Background: a server drive tray touches the chassis on its right side through a small spring contact, which earths it before the drive plugs in.

- It sits on the outside of a steel flange, 17 mm high and 0.8 mm thick.
- From the flange's front edge and middle height, two pegs stand 10.2 mm back, 5 mm above and 5 mm below the middle. They are 1.8 mm in diameter, 0.45 mm high and can be peened.
- The bay wall is 0.9 to 1.5 mm from the flange's outer face, depending on how the tray lies. Contact is needed over that whole range.
- At least four separate contact points.
- The tray moves lengthwise past the wall's front edge, both ways. Nothing may catch there.
- Behind the pegs' centres there is 1.8 mm of flat flange.
- Yearly quantity 200,000.

The wall can be 1.5 mm away, so the arches stand 1.8 mm out of the flange. With the tray against the wall they are pressed by 0.9 mm, with it at the far side by 0.3 mm.

The pegs leave little length, and each arch spans only 7.2 mm. Treated as a simply supported strip, 0.05 mm foil sees 6 x 190,000 x 0.05 x 0.9 / 7.2² = 990 MPa. Foil of 0.1 mm would see twice that and stay bent. I choose 0.05 mm hard stainless 301, and test whether it keeps its shape at full press.

Five arches at 3.4 mm pitch, with 0.6 mm slits, fit the flange's height. The rear is one solid band with two 1.9 mm holes, over which the pegs are peened. All five tips hook round the flange's front edge with clearance, so they can slide as the arch flattens and show no free end to the bay. The strip is made in a progressive die.

The model, in FreeCAD:

```python
"""Side finger strip. Five arches; their tips hook round the flange's front edge, so that they cannot catch on the bay.

x points out toward the bay wall, y to the rear, z up. The origin is the tray's: the flange's outer face lies
at x = 52.3, its front edge at y = -1.5 and its middle height at z = 13.9.
"""

import math

import FreeCAD as App
import Part
from FreeCAD import Vector

DRIVE_BASE = 1.7
T = 0.8  # thickness of the flange
HEIGHT = DRIVE_BASE + 26.1  # of the tray's front; the flange's middle lies at half of it
MID = HEIGHT / 2
SIDE_X = 52.3
SIDE_FRONT = -1.5
PEG_HOLE = 1.9
SIDE_PEG_Y = 8.7
SIDE_PEG_Z = (MID - 5, MID + 5)
TAB_W = 3.4
SIDE_FOIL = 0.05
FOIL_R = 0.4
CREST_R = 5
SLIT = 0.6
SIDE_CREST = (54.5, 3.4)
SIDE_COUNT, SIDE_PITCH, SIDE_ROOT, SIDE_TIP = 5, 3.4, 7, -0.2


def strip_side(pts, radii, t, d):
    """One side of the strip, d to the left of its middle line: start, three points for each bend, end."""
    up = Vector(0, 0, 1)
    side = [pts[0] + up.cross((pts[1] - pts[0]).normalize()) * d]
    for before, corner, after, r in zip(pts, pts[1:], pts[2:], radii):
        u, v = (before - corner).normalize(), (after - corner).normalize()
        half = u.getAngle(v) / 2
        middle = (u + v).normalize()
        bend_r = r + t / 2
        centre = corner + middle * (bend_r / math.sin(half))
        turn = math.copysign(1, (corner - before).cross(after - corner).z)
        scale = (bend_r - turn * d) / bend_r
        reach = bend_r / math.tan(half)
        for p in (corner + u * reach, centre - middle * bend_r, corner + v * reach):
            side.append(centre + (p - centre) * scale)
    side.append(pts[-1] + up.cross((pts[-1] - pts[-2]).normalize()) * d)
    return side


def folded(z, length, points, t, radii):
    """A folded strip, from the corners of its middle line and the inside radii."""
    pts = [Vector(px, py, z) for px, py in points]
    left = strip_side(pts, radii, t, t / 2)
    right = strip_side(pts, radii, t, -t / 2)[::-1]
    edges = []
    for side, other in ((left, right), (right, left)):
        for i in range(1, len(side) - 1, 3):
            edges.append(Part.LineSegment(side[i - 1], side[i]).toShape())
            edges.append(Part.Arc(side[i], side[i + 1], side[i + 2]).toShape())
        edges.append(Part.LineSegment(side[-2], side[-1]).toShape())
        edges.append(Part.LineSegment(side[-1], other[0]).toShape())
    return Part.Face(Part.Wire(edges)).extrude(Vector(0, 0, length))


x, width, hook = SIDE_X + SIDE_FOIL / 2, SIDE_COUNT * SIDE_PITCH - SLIT, SIDE_FRONT - 0.3
path = [(x, SIDE_PEG_Y + TAB_W / 2), (x, SIDE_ROOT), SIDE_CREST, (x, SIDE_TIP), (x, hook), (SIDE_X - T, hook)]
part = folded(MID - width / 2, width, path, SIDE_FOIL, [1, CREST_R / 2, 1, FOIL_R / 2])

slit_reach = SIDE_ROOT - 0.6 - SIDE_TIP
slits = [
    Part.makeBox(
        4,
        2 * slit_reach,
        SLIT,
        Vector(SIDE_X - 1, SIDE_TIP - slit_reach, MID + (i - (SIDE_COUNT - 2) / 2) * SIDE_PITCH - SLIT / 2),
    )
    for i in range(SIDE_COUNT - 1)
]
peg_holes = [
    Part.makeCylinder(PEG_HOLE / 2, 4, Vector(SIDE_X - 1, SIDE_PEG_Y, z), Vector(1, 0, 0))
    for z in SIDE_PEG_Z
]

result = part.cut(slits + peg_holes)
Part.show(result)
```
